In a force-reflecting hand controller this arm swings from -40 to +45° about a 12.04 mm shaft that is pressed through it, and moves two rods whose ball joints lie 145 mm from the shaft's axis. At its outer end it enters an 8.1 mm slot in the block that carries the joints, meets the slot's floor 139 mm from the axis, and is held by two M3 screws 5 mm either side of the centre line; at the shaft a drive lever lies against each face, located by a common 5 mm dowel 13.5 mm from the axis, at 175° from the arm's direction. The drive's peak is 58 N m in the middle of the swing and 38.9 N m at its end, the arm passes through an 11 mm slot in a cover, and twelve are needed a year.

The block's slot calls for 8 mm plate, which also clears the cover by 1.5 mm a side. A flat arm can be laser-cut, and only its fits need machining.

The peak torque puts 58 / 0.145 = 400 N at the joints. At the edge of the 24 mm hub, 133 mm further in, that bends a section about 16 mm deep: 400 x 133 / (8 x 15.8² / 6) = 160 MPa. In 7075-T6 this leaves a factor of just over three, with room for sideways loads from leaning rods.

A short tail behind the hub takes the dowel. Its 4.98 mm hole and the 12 mm hub bore are reamed in one set-up, since the dowel has to pass through both levers as well. The tail blends into the hub with fillets. The arm has a slight bow, and its square end is tapped for the two M3 screws.

The part in CadQuery (millimetres):

```python
"""Crank. The bowed arm and, inside the cover, a short tail for the dowel of its two levers."""

from math import acos, cos, degrees, hypot, radians, sin
import cadquery as cq

PITCH = {2: 0.4, 2.5: 0.45, 3: 0.5, 4: 0.7, 5: 0.8, 6: 1, 8: 1.25}
LEAD_IN = 0.3
PIN_PRESS = 0.02
PLATE = 8
CRANK_L = 145
CRANK_BEND = (55, 9)
BLOCK_SEAT = 6
BLOCK_SCREW = 5
LEVER_LEAD = 5
LEVER_HUB_R = 9.5
LEVER_PIN = 13.5


def tight(d):
    """The reamed hole that an m6 pin is pressed into."""
    return round(d - PIN_PRESS, 2)


def polar(r, angle):
    return r * cos(radians(angle)), r * sin(radians(angle))


def seat(body, point, d):
    """Reamed or bored holes, with a lead-in."""
    top = body.faces(">Z").workplane(origin=(0, 0, 0))
    return top.pushPoints([point]).cskHole(d, d + 2 * LEAD_IN, 90)


def tap(body, face, points, m, depth):
    """Blind threads, drilled three pitches deeper."""
    mouths = body.faces(face).workplane(origin=(0, 0, 0)).pushPoints(points)
    return mouths.cboreHole(round(m - PITCH[m], 1), m, depth, depth + 3 * PITCH[m])


def outline(corners):
    """A plate through (x, y) or (x, y, corner radius)."""
    plate = cq.Workplane("XY").polyline([c[:2] for c in corners]).close().extrude(PLATE / 2, both=True)
    for x, y, r in (c for c in corners if len(c) == 3):
        plate = plate.edges(cq.selectors.NearestToPointSelector((x, y, 0))).fillet(r)
    return plate


def tail(length, ra, rb, heading):
    """A taut band from a circle at the origin around a smaller one."""
    lean = degrees(acos((ra - rb) / length))
    bx, by = polar(length, heading)
    (x1, y1), (x2, y2) = (polar(rb, heading + way * lean) for way in (-1, 1))
    return (
        cq.Workplane("XY")
        .moveTo(*polar(ra, heading - lean))
        .lineTo(bx + x1, by + y1)
        .threePointArc(polar(length + rb, heading), (bx + x2, by + y2))
        .lineTo(*polar(ra, heading + lean))
        .close()
        .extrude(PLATE / 2, both=True)
    )


LEVER_DOWEL = polar(LEVER_PIN, 180 - LEVER_LEAD)

tip, (bx, by), w = CRANK_L - BLOCK_SEAT, CRANK_BEND, 8
part = (
    outline([(0, -w), (bx, by - w, 60), (tip - 20, -w, 60), (tip, -w), (tip, w), (tip - 20, w, 60), (bx, by + w, 76), (0, w)])
    .union(cq.Workplane("XY").circle(12).extrude(PLATE / 2, both=True))
    .union(tail(LEVER_PIN, LEVER_HUB_R, 5.5, 180 - LEVER_LEAD))
)
part = part.edges("|Z").filter(lambda e: abs(hypot(e.Center().x, e.Center().y) - 12) < 1e-4).fillet(5)
part = seat(part, (0, 0), 12)
part = seat(part, LEVER_DOWEL, tight(5))
part = tap(part, ">X", [(s * BLOCK_SCREW, 0) for s in (-1, 1)], 3, 8)

result = part
```
